Please design the removable nose cap of our delivery drone, 50 a year. It covers the front wheel-tilt drive and keeps rain off it.

Datum: craft's middle at floor level, x aft, z up, mm.

- Hull: 1.2 skin ending at x=-321. The section there is a superellipse of exponent 3, 110 wide, z 101 to 204.
- Fixing: two M3 screws at x=-312, y=0, one from above and one from below. They clamp against hull faces at z=202.5 and 104.2.
- Two 32 mm knuckles turn in the flanks, centred on the seam at z=150.
- The drive inside reaches x=-342. It is 84 wide at knuckle height and 58 at its top, z=187.
- An M12 stop button at (-357, 0, 186) leans 28 degrees forward and gets struck by hand.
- A 3 mm lamp at z=148 shines forward at the tip, into the nose light. This is a resin strip, 11 wide and 1.2 thick, glued on outside, and it also shuts the lamp's hole.
- The hull's pattern of 2.6 mm speckles continues over the back.

The cap has to close a curved seam, clear the drive and take blows on a button. At 50 a year a mould for this shape doesn't pay, so it is powder-printed in PA12 and painted.

The skin is 1.2 mm and runs forward to a dome at x=-387. A lap of the same thickness enters the hull by 4 mm with 0.2 mm of play, which lines up the seam. Two tongues, 8 mm wide and 5 deep, reach 14 mm into the hull and hold the threaded inserts for the screws.

Each knuckle gets half of a 33 mm hole, 0.5 mm clear all round, with a low bead outside. Under the button stands an 18 mm boss, 4.5 mm thick, to spread the blow and give the nut a flat face. A small collar holds the lamp.

The speckles are blind pits 1.2 mm deep. The back is thickened to 2.6 mm behind them, so no rain gets through.

The part in CadQuery (millimetres):

```python
"""Nose."""

import math
import cadquery as cq

WHEEL_X = 321
WHEEL_R = 150
POD_Z = 380
WALL, PLAY = 1.2, 0.2  # sintered skins, and the gap between sintered pieces
INSERT_D = 4
HULL_ROWS = [(-370, 35, 119, 178, 3), (-321, 55, 101, 204, 3), (-250, 78, 80, 239, 3), (-150, 100, 66, 273, 3), (0, 111, 66, 291, 3),
             (120, 103, 73, 284, 3), (220, 82, 91, 255, 3.3), (300, 56, 111, 218, 4), (364, 37, 129, 180, 5.5)]
NOSE_SHOULDER, NOSE_X = -363, -387
WINDOW_Z = 152
CAP_LIP = 4
CAP_SCREW_X = WHEEL_X - 9
BEAD = 1.2  # round the knuckles
VENT_D = 2.6
VENT_DX = 6.4
VENT_DY = 5.4
PIT, BACKING = 1.2, WALL + PLAY  # depth of the blind speckles, and what the skin gains behind them
LIGHT = [(200, 211), (227, 208), (258, 202), (290, 194), (321, 183), (352, 169), (392, 145)]  # distance ahead, height
BUTTON_X, BUTTON_LEAN, BUTTON_D, BUTTON_PAD = -357, 28, 12, 4.5  # stop button on the nose
KNUCKLE_D = 32


def polar(r, angle):
    return r * math.cos(math.radians(angle)), r * math.sin(math.radians(angle))


def rod(d, start, way, length):
    return cq.Solid.makeCylinder(d / 2, length, cq.Vector(start), cq.Vector(way))


def hull_row(x):
    """Half width, belly, back and fullness at x, on smooth curves through the rows."""
    rows = HULL_ROWS
    k = max(0, min(len(rows) - 2, sum(row[0] <= x for row in rows) - 1))

    def slope(at, i):
        m = max(1, min(len(rows) - 2, at))
        a, b, c = rows[m - 1:m + 2]
        first, second = (b[i] - a[i]) / (b[0] - a[0]), (c[i] - b[i]) / (c[0] - b[0])
        return first + (second - first) * (2 * rows[at][0] - a[0] - b[0]) / (c[0] - a[0])

    h = rows[k + 1][0] - rows[k][0]
    t = (x - rows[k][0]) / h
    return [(1 + 2 * t) * (1 - t) ** 2 * rows[k][i] + t * (1 - t) ** 2 * h * slope(k, i) + t * t * (3 - 2 * t) * rows[k + 1][i] + t * t * (t - 1) * h * slope(k + 1, i) for i in range(1, 5)]


def hull_z(x, y, way=1):
    """Height of the back (way 1) or the belly (-1)."""
    half, low, high, n = hull_row(x)
    return (low + high) / 2 + way * (high - low) / 2 * (1 - abs(y / half) ** n) ** (1 / n)


def oval(x, half, middle, rise, n):
    count, points = 32, []
    for k in range(count):
        y, z = polar(1, 360 * k / count - 90)
        size = (abs(y) ** n + abs(z) ** n) ** (-1 / n)
        points.append(cq.Vector(x, half * y * size, middle + rise * z * size))
    return cq.Wire.assembleEdges([cq.Edge.makeSpline(points, periodic=True, parameters=list(range(count + 1)))])


def hull_section(x, inset=0, scale=1, shift=0, roof=0):
    half, low, high, n = hull_row(x)
    return oval(x + shift, half * scale - inset, (low + high - roof) / 2, (high - low) / 2 * scale - inset - roof / 2, n)


def hull_body(start, stop, inset=0):
    count = max(2, round(abs(stop - start) / 32))
    return cq.Solid.makeLoft([hull_section(start + (stop - start) * k / count, inset) for k in range(count + 1)])


def nose_sections(inset=0):
    """The flanks, then the dome."""
    start, roof, dome = -WHEEL_X - 4 * (inset > 0), BACKING * (inset > 0), [polar(1, angle) for angle in range(0, 81, 10)]
    flanks = [hull_section(start + (NOSE_SHOULDER - start) * k / 7, inset, roof=roof) for k in range(7)]
    return flanks + [hull_section(NOSE_SHOULDER + (NOSE_X - NOSE_SHOULDER) * ahead, inset * size, size, inset * ahead, roof=roof * size) for size, ahead in dome]


def loft_sides(sections):
    """The skin through the sections, without its flat ends."""
    return [face for face in cq.Solid.makeLoft(sections).Faces() if face.geomType() != "PLANE"]


def knuckle_beads():
    """The low beads round both knuckles, ahead of the seam."""
    near, far = -WHEEL_X + 24, -WHEEL_X - 24
    return (
        cq.Workplane(obj=hull_body(near, far, -BEAD))
        .intersect(cq.Workplane(obj=rod(KNUCKLE_D + 1 + 2 * BEAD, (-WHEEL_X, -100, WHEEL_R), (0, 1, 0), 200)))
        .cut(cq.Workplane(obj=hull_body(near, far, WALL / 2)))
        .intersect(cq.Workplane(origin=(-400, 0, 0)).box(400 - WHEEL_X, 400, 400, centered=(False, True, False)))
    )


def vents(start, stop, spread, clear):
    """Places in slanting streaks along the back."""
    places = []
    for i in range(math.ceil(start / VENT_DX), int(stop / VENT_DX) + 1):
        for j in range(-12, 13):
            x, y = -VENT_DX * (i + j % 2 / 2), VENT_DY * j
            if (i + (abs(j) + j % 2) // 2) % 4 < 3 and (2 * i + abs(j)) % 7 and abs(x) <= stop and abs(y) <= spread * hull_row(x)[0] and math.hypot(x - clear.x, y - clear.y) > 11:
                places.append((x, y))
    return places


def pits(body, places):
    """Blind vents, square to the skin: no rain gets through them."""
    skin = next(face for face in body.Faces() if face.geomType() != "PLANE")
    rods = []
    for x, y in places:
        line = cq.Edge.makeLine(cq.Vector(x, y, WINDOW_Z), cq.Vector(x, y, POD_Z))
        at = cq.Vector(x, y, max(vertex.Z for vertex in line.intersect(body).Vertices()))
        out = skin.normalAt(at).normalized()
        rods.append(rod(VENT_D, at - out * PIT, out, 2 * PIT))
    return cq.Compound.makeCompound(rods)


def light_height(x):
    return next(a + (b - a) * (-x - u) / (v - u) for (u, a), (v, b) in zip(LIGHT, LIGHT[1:]) if -x <= v)


BUTTON_PLACE = cq.Plane(cq.Location((BUTTON_X, 0, round(hull_z(BUTTON_X, 0) + 1, 1)), (0, -BUTTON_LEAN, 0)))


def end_cap():
    """The nose skin. Its lap and two screw tongues go into the hull."""
    seam, outer, inner = -WHEEL_X, nose_sections(), nose_sections(WALL)
    lap = [hull_section(seam, inset, shift=along) for inset, along in ((WALL + PLAY, 0), (WALL + PLAY, CAP_LIP), (2 * WALL + PLAY, CAP_LIP), (2 * WALL + PLAY, 0))]
    faces = [
        cq.Face.makeFromWires(outer[-1]),
        cq.Face.makeFromWires(inner[-1]),
        cq.Face.makeFromWires(outer[0], [lap[0]]),
        cq.Face.makeFromWires(lap[1], [lap[2]]),
    ]
    for run in (outer, inner, lap[:2], lap[2:], [lap[3], inner[0]]):
        faces += loft_sides(run)
    cap = cq.Workplane(obj=cq.Solid.makeSolid(cq.Shell.makeShell(faces))).union(knuckle_beads())

    # screw tongues: one in the back, one in the belly
    for way in (1, -1):
        top = round(hull_z(-CAP_SCREW_X, 0, way) - 5 * way, 1) - way * WALL
        tongue = (
            cq.Workplane("XZ")
            .polyline([
                (seam + 14, top),
                (seam + 5, top),
                (seam - 1, hull_z(seam, 0, way) - 2 * way),
                (seam - 7, hull_z(seam - 7, 0, way) - 0.7 * way),
                (seam - 7, top - 5 * way),
                (seam + 14, top - 5 * way),
            ])
            .close()
            .extrude(4, both=True)
        )
        cap = cap.union(tongue)

    blind = pits(cq.Solid.makeLoft(outer), vents(WHEEL_X + 10, 357, 0.72, BUTTON_PLACE.origin))
    return (
        cap.cut(cq.Workplane(obj=rod(INSERT_D, (-CAP_SCREW_X, 0, 0), (0, 0, 1), 300)))
        .cut(cq.Workplane(obj=rod(KNUCKLE_D + 1, (seam, -100, WHEEL_R), (0, 1, 0), 200)))
        .cut(cq.Workplane(obj=blind))
    )


button = cq.Workplane(BUTTON_PLACE)
lamp = cq.Workplane("YZ", origin=(NOSE_X + 8, 0, light_height(NOSE_X)))

result = (
    end_cap()
    .union(button.circle(BUTTON_D / 2 + 3).extrude(-BUTTON_PAD))
    .cut(button.circle(BUTTON_D / 2 + 0.1).extrude(6, both=True, combine=False))
    .union(lamp.circle(3.2).extrude(-6.8))
    .cut(lamp.circle(1.6).extrude(-20, combine=False))
)
```
